- Front half of a nurse-shaped robot's upper body: a cover with no structural load.
- Datum: robot's centre, heights from the floor.
- Below: a skirt, top edge at 845, 330 wide and 122 deep to the front. Above: a neck collar, 92 in diameter, underside at 1,323.5; a lip under it, 64 in diameter, hangs inside the cover's neck down to 1,316.5 and turns with the head.
- Behind: a matching rear half. The arms leave the body as 46 mm sleeves centred 25 behind the middle.
- A screen bracket, 135 wide, comes forward through the chest between heights 1,074 and 1,201. It is in place before this cover goes on from the front.
- A console hides the waist. Its mounts (52 each side, at 862 and 975) and a speaker 146 wide, up to 1,040 high, reach through the cover.
- A fixing pad, 224 wide, is glued inside at 1,224 to 1,244.
- Painted; wiped with disinfectant. 100 a year.

A light skin of this size at 100 a year suits vacuum forming: 5 mm ABS sheet over a one-sided tool, then routing and paint. The shell has about 1.5 times the area of its outline seen from the front, so the sheet thins to some 3.3 mm on average, and to less down the sides; the wall is drawn as 3 mm.

The parting lies on the robot's middle plane, where the body is widest, and the sides have 2 degrees of draft, so the shell lifts straight off. The arm sleeves begin 2 mm behind that plane, so only the rear half needs notches for them.

The shell runs from 845.8, a 0.8 mm seam above the skirt, to 1,322, just under the collar. It is slim at the waist and about 360 wide at the chest.

Two windows are routed from the front. The lower, 164 wide from 854 to 1,046, clears the console's mounts and speaker, and the console covers it. The upper, 142 wide from 1,072 to 1,210, lets the shell pass straight over the bracket. Both have 6 mm corners.

The part in FreeCAD (millimetres):

```python
"""Torso front."""

import math
import FreeCAD as App
import Part
from FreeCAD import Vector

Y = Vector(0, 1, 0)
BODY = (
    (190, 293, 273, 2.1), (320, 286, 263, 2.1), (440, 270, 239, 2.15), (560, 247, 203, 2.3), (645, 229, 174, 2.5),
    (735, 203, 145, 2.7), (795, 182, 131, 2.7), (845, 165, 122, 2.7), (896, 151, 113, 2.7), (958, 144, 107, 2.7),
    (1030, 147, 107, 2.7), (1100, 158, 110, 2.7), (1175, 173, 111, 2.7), (1235, 181, 103, 2.7), (1272, 177, 90, 2.6),
    (1293, 155, 76, 2.5), (1303, 112, 62, 2.3), (1309, 68, 51, 2.1), (1317, 47, 44, 2), (1332, 41, 41, 2),
)  # the back repeats the front, and the shoulders run in to the neck
BODY_DRAFT = 2
SHELL = 3  # wall of the formed shells
WAIST_Z = 845
NECK_Z = 1322
SEAM = 0.8
CONSOLE_WINDOW, BRACKET_WINDOW = (164, 854, 1046), (142, 1072, 1210)  # width, from, to


def tan(degrees):
    return math.tan(math.radians(degrees))


def fair(rows):
    """A natural cubic spline through the rows, as a function of 0 to 1."""
    steps = [math.dist(a, b) for a, b in zip(rows, rows[1:])]
    knots = [0]
    for step in steps:
        knots.append(knots[-1] + step)
    rates = [[(v - u) / h for u, v in zip(a, b)] for a, b, h in zip(rows, rows[1:], steps)]
    slopes = [rates[0], *rates]
    for _ in range(40):
        inner = [[(h * (3 * p - a) + g * (3 * q - b)) / (2 * (g + h)) for p, q, a, b in zip(rates[k], rates[k + 1], slopes[k], slopes[k + 2])]
                 for k, (g, h) in enumerate(zip(steps, steps[1:]))]
        slopes = [[(3 * p - b) / 2 for p, b in zip(rates[0], slopes[1])], *inner, [(3 * p - a) / 2 for p, a in zip(rates[-1], slopes[-2])]]

    def row(v):
        k = min(max(sum(knot <= v * knots[-1] for knot in knots) - 1, 0), len(steps) - 1)
        t, h = (v * knots[-1] - knots[k]) / steps[k], steps[k]
        return [(1 + 2 * t) * (1 - t) ** 2 * a + t * (1 - t) ** 2 * h * p + t * t * (3 - 2 * t) * b + t * t * (t - 1) * h * q
                for a, b, p, q in zip(rows[k], rows[k + 1], slopes[k], slopes[k + 1])]
    return row


body_row = fair(BODY)


def solve(rising, value, low=0.0, high=1.0):
    for _ in range(36):
        middle = (low + high) / 2
        low, high = (middle, high) if rising(middle) < value else (low, middle)
    return low


def normal(skin, u, v, e=1e-4):
    along = (skin(u + e, v) - skin(u - e, v)) * (1 / e)
    up = (skin(u, v + e) - skin(u, v - e)) * (1 / e)
    return along.cross(up).normalize()


def hull(skin, stations, count, wall, pull):
    """A loft through sections that lie wall inside skin(u, v). It is a half, which runs on a little past its parting."""
    wires = []
    us = [k / count for k in range(count + 1)]
    for v in stations:
        points = [skin(u, v) - normal(skin, u, v) * wall for u in us]
        points += [points[k] + (normal(skin, us[k], v) * 0.05 - pull) * (4 + wall) for k in (-1, 0)]
        if v in (stations[0], stations[-1]):  # the two ends are flat
            square = (skin(0.3, v) - skin(0, v)).cross(skin(0.6, v) - skin(0, v)).normalize()
            level = sum(p.dot(square) for p in points) / len(points)
            points = [p + square * (level - p.dot(square)) for p in points]
        curve = Part.BSplineCurve()
        curve.interpolate(Points=points[:len(us)], Parameters=[float(k) for k in range(count + 1)])
        corners = [*points[count:], points[0]]
        wires.append(Part.Wire([curve.toShape(), *(Part.makeLine(a, b) for a, b in zip(corners, corners[1:]))]))
    return Part.makeLoft(wires, True, False, False, 8)


def full(angle, n):
    """A point of the unit superellipse of fullness n."""
    c, s = math.cos(angle), math.sin(angle)
    r = (abs(c) ** n + abs(s) ** n) ** (-1 / n)
    return r * c, r * s


def body_skin(u, v):
    z, half, deep, n = body_row(v)
    c, s = full(math.pi * u, n)
    return Vector(-(half - deep * s * tan(BODY_DRAFT)) * c, -deep * s, z)


def body_station(z):
    return solve(lambda v: body_row(v)[0], z)


def torso_hull(wall):
    low = body_station(WAIST_Z - 12)
    return hull(body_skin, [low + (1 - low) * k / 35 for k in range(36)], 20, wall, -Y)


def torso_half():
    low = WAIST_Z + SEAM
    block = Part.makeBox(800, 400 - SEAM / 4, NECK_Z - low, Vector(-400, -400, low))
    return torso_hull(0).common(block).cut(torso_hull(SHELL))


torso = torso_half()
for wide, low, high in (CONSOLE_WINDOW, BRACKET_WINDOW):
    window = Part.makeBox(wide, 300, high - low, Vector(-wide / 2, -300, low))
    corners = [e for e in window.Edges if e.BoundBox.YLength > 299]
    torso = torso.cut(window.makeFillet(6, corners))

result = torso
Part.show(result)
```
